A walking exoskeleton hangs part of its wearer's weight on a padded cloth waist belt, and this part spreads that pull where the belt meets the back frame. In the worst case the belt brings in 400 N, downward. The frame offers four M4 spacers with their ends in one plane: measured from the centreline and the lower pair, they stand at 30 mm to either side, at heights 0 and 43 mm. The belt's cloth lies against the other face and gets sewn to this part; it is flat for 76 mm across the back, then curves forward at a radius of 109 mm, and covers heights from -52 to 88 mm. We need 20 a year, for dry use next to clothing.

The part must be stiff enough to share the load among four screws, yet thin enough to sew through and to follow the waist. I cut it from 2 mm polypropylene sheet, warm its ends to about 150 °C and clamp them over a wooden former with the belt's curve until they are cold, which needs no mould. Rolled cold, they would spring back, as the curve strains the sheet by only 1 mm / 110 mm = 0.9%.

It is about 145 mm long and 92 mm high. The middle 76 mm stays flat, so all four holes seat squarely on the spacers. The last 35 mm at each end follow the 109 mm radius and lead the pull into the cloth gradually.

The holes are 4.5 mm. If the screws share 400 N equally, each presses with 100 N / (4 x 2 mm²) = 12.5 MPa, which polypropylene bears. The lower holes keep 16 mm to the edge, so there is room for wide washers and the seam. The corners are eased by 7 mm, so that they do not dig into the cloth.

The part in build123d (millimetres):

```python
"""Belt stiffener. The origin is in the middle of the belt's ring, on the centreline and 74 mm below the lower pair of holes; z is up, and the back frame lies toward -y."""

from functools import cache
from math import cos, pi, radians, sin
from build123d import *

CLEAR = {2.5: 2.9, 3: 3.4, 4: 4.5, 5: 5.5, 6: 6.6, 8: 9}
BELT_SCREWS = [(y, z) for y in (-30, 30) for z in (74, 117)]
CLOTH_T = 1
FOAM_T = 6
FLAP_T = 2
WEB_T = 1.5
STIFF_T = 2
BELT, THIGH_CUFF, SHIN_CUFF, ANKLE_CUFF = (76, 10, 109), (66, 16, 70), (26, 56, 55), (42, 0, 42)
CUFF_END = 213
CUFF_SCREWS = (110, 185)
SHIN_END = 102
SHIN_SCREWS = (2, 40)
WAIST_ROWS = ((-3.9, 26, 136), (-2, 26, 162), (-0.5, 22, 162), (0.5, 22, 162), (2, 26, 162), (3.9, 26, 136))
THIGH_ROWS = ((-3.9, 0, 112), (-2.4, 0, 120), (-0.8, 0, 162), (0.8, 0, 162), (2.4, 0, 120), (3.9, 0, 112))
SHIN_ROWS = ((-3.85, 8, 100), (-2.4, 6, 108), (-0.8, 0, 134), (0.8, 0, 134), (2.4, 6, 108), (3.85, 8, 100))
WING_FOOT = 134
BANDS = {
    "Waist belt": (BELT, 0, CLOTH_T, 12, WAIST_ROWS),
    "Waist padding": (BELT, -CLOTH_T, FOAM_T, 12, (*WAIST_ROWS[:2], (-0.9, 24, WING_FOOT - 2), (0.9, 24, WING_FOOT - 2), *WAIST_ROWS[4:])),
    "Belt flap": (BELT, FLAP_T, FLAP_T, 18, ((2.9, 33, 129), (5.3, 33, 129))),
    "Belt pocket": (BELT, FLAP_T + 1, FLAP_T + 1, 8, ((1.75, 31, 141), (2.85, 31, 141))),
    "Belt strap": (BELT, FLAP_T + WEB_T, WEB_T, 2, ((3, 62, 100), (5.2, 62, 100))),
    "Belt stiffener": (BELT, STIFF_T, STIFF_T, 10, ((-0.7, 58, 150), (0.7, 58, 150))),
    "Back wing": (BELT, -CLOTH_T, FOAM_T - 1, 14, ((0.27, WING_FOOT, 302), (0.56, WING_FOOT, 292), (0.8, WING_FOOT, 215))),
    "Upper strap": (BELT, 1 - CLOTH_T - FOAM_T, WEB_T, 2, ((0.42, 245, 283), (0.74, 160, 198))),
    "Thigh cuff": (THIGH_CUFF, 0, CLOTH_T, 12, THIGH_ROWS),
    "Thigh padding": (THIGH_CUFF, -CLOTH_T, FOAM_T, 12, THIGH_ROWS),
    "Thigh flap": (THIGH_CUFF, FLAP_T, FLAP_T, 18, ((1.15, 18, 98), (5.2, 18, 98))),
    "Thigh strap": (THIGH_CUFF, FLAP_T + WEB_T, WEB_T, 2, ((1.25, 45.5, 70.5), (5.1, 45.5, 70.5))),
    "Thigh stiffener": (THIGH_CUFF, STIFF_T, STIFF_T, 10, ((-0.7, 14, 118), (0.7, 14, 118))),
    "Shin cuff": (SHIN_CUFF, 0, CLOTH_T, 12, SHIN_ROWS),
    "Shin padding": (SHIN_CUFF, -CLOTH_T, FOAM_T, 12, SHIN_ROWS),
    "Shin strap": (SHIN_CUFF, WEB_T, WEB_T, 2, ((1.3, 42, 67), (6.4, 42, 67))),
    "Shin stiffener": (SHIN_CUFF, STIFF_T, STIFF_T, 8, ((-0.8, 30, 116), (0.8, 30, 116))),
    "Ankle pad": (ANKLE_CUFF, 0, FLAP_T + 1, 8, ((0.1, 122, 160), (7.9, 122, 160))),
    "Ankle strap": (ANKLE_CUFF, WEB_T, WEB_T, 3, ((-0.3, 135, 153), (4.3, 135, 153))),
}
ADD = Mode.ADD
CUT = Mode.SUBTRACT
DOWN = (Align.CENTER, Align.CENTER, Align.MAX)
SIDE = Plane(origin=(0, 0, 0), x_dir=(1, 0, 0), z_dir=(0, -1, 0))      # sketches in x and z


def on(points, level, way=1, plane=Plane.XY):
    """Places on a face of the plane, at that level, which looks along the plane's normal (1) or against it (-1)."""
    return [plane.location * Pos(x, y, level) * Rot(0 if way > 0 else 180, 0, 0) for x, y in points]


def pegs(places, d, length, mode=ADD):
    with Locations(*places):
        Cylinder(d / 2, length, align=DOWN, mode=mode)


def drilled(places, d, depth):
    pegs(places, d, depth, CUT)


def ring_parts(shape, offset):
    """Lengths of the straights and corners of half a ring, from the start of its first straight, and their radius."""
    a, b, r = shape
    return [a, pi / 2 * (r + offset), b, pi / 2 * (r + offset)], r + offset


def ring_run(shape, offset, place):
    """How far along the ring a place lies: whole numbers are the middles of straights and corners in turn."""
    lengths, k = ring_parts(shape, offset)[0], int((place + 0.5) // 1)
    return k // 4 * sum(lengths) + sum(lengths[:k % 4]) + (place + 0.5 - k) * lengths[k % 4] - lengths[0] / 2


def ring_point(shape, offset, run):
    """The point and the outward normal so far along the ring."""
    lengths, r = ring_parts(shape, offset)
    laps, rest = divmod(run + lengths[0] / 2, sum(lengths))
    point, turn = Vector(-shape[0] / 2, -shape[1] / 2 - r), 0
    for k, length in enumerate(lengths):
        step = max(0, min(rest, length))
        end = turn + (step / r if k % 2 else 0)
        point += Vector(sin(end) - sin(turn), cos(turn) - cos(end)) * r if k % 2 else Vector(cos(turn), sin(turn)) * step
        turn, rest = end, rest - length
    flip = -1 if laps % 2 else 1
    return point * flip, Vector(sin(turn), -cos(turn)) * flip


def band_pattern(name):
    """The flat pattern of a band: runs along its middle layer, each with its bottom and top."""
    shape, offset, t, corner, rows = BANDS[name]
    rows = [(ring_run(shape, offset - t / 2, p), low, high) for p, low, high in rows]
    start, end = rows[0][0], rows[-1][0]
    count = max(24, round((end - start) / 7))
    rounds = [corner * (1 - cos(radians(a))) for a in (0, 20, 32, 44, 56, 68, 80)]
    runs = [start + x for x in rounds] + [start + corner + (end - start - 2 * corner) * k / count for k in range(count + 1)] + [end - x for x in reversed(rounds)]
    pattern = []
    for run in runs:
        a, b = next((a, b) for a, b in zip(rows, rows[1:]) if run <= b[0] + 1e-6)
        ease = (1 - cos(pi * (run - a[0]) / (b[0] - a[0]))) / 2
        drop = corner * max(0, 1 - min(run - start, end - run) / corner) ** 2 * 0.7
        pattern.append((run, a[1] + (b[1] - a[1]) * ease + drop, a[2] + (b[2] - a[2]) * ease - drop))
    return pattern


def band_holes(name):
    """Screw holes in a cuff and its stiffener, and holes for the key in its padding: across, height, diameter."""
    points = {"Belt": BELT_SCREWS, "Waist": BELT_SCREWS, "Thigh": [(0, CUFF_END - s) for s in CUFF_SCREWS], "Shin": [(0, SHIN_END - s) for s in SHIN_SCREWS]}
    kind, _, piece = name.partition(" ")
    return [(x, z, 8 if piece == "padding" else CLEAR[4]) for x, z in points[kind]] if piece in ("stiffener", "cuff", "belt", "padding") else []


@cache
def make_band(name):
    """Flat stock, cut to its pattern and rolled round its ring."""
    shape, offset, t = BANDS[name][:3]
    pattern = band_pattern(name)
    frames = [ring_point(shape, offset - t / 2, row[0]) for row in pattern]
    rails = [Edge.make_spline([p + n * out + Vector(0, 0, row[edge]) for (p, n), row in zip(frames, pattern)], parameters=[row[0] for row in pattern])
             for out, edge in ((t / 2, 1), (t / 2, 2), (-t / 2, 2), (-t / 2, 1))]
    faces = [Face.make_surface_from_curves(a, b) for a, b in zip(rails, rails[1:] + rails[:1])]
    faces += [Face(Wire.make_polygon([rail @ end for rail in rails])) for end in (0, 1)]
    with BuildPart() as part:
        add(Solid(Shell(faces)).fix())
        for x, z, d in band_holes(name):
            drilled(on([(x, z)], shape[1] / 2 + shape[2] + offset + 1, plane=SIDE), d, t + 3)
    return part.part


result = make_band('Belt stiffener')
```
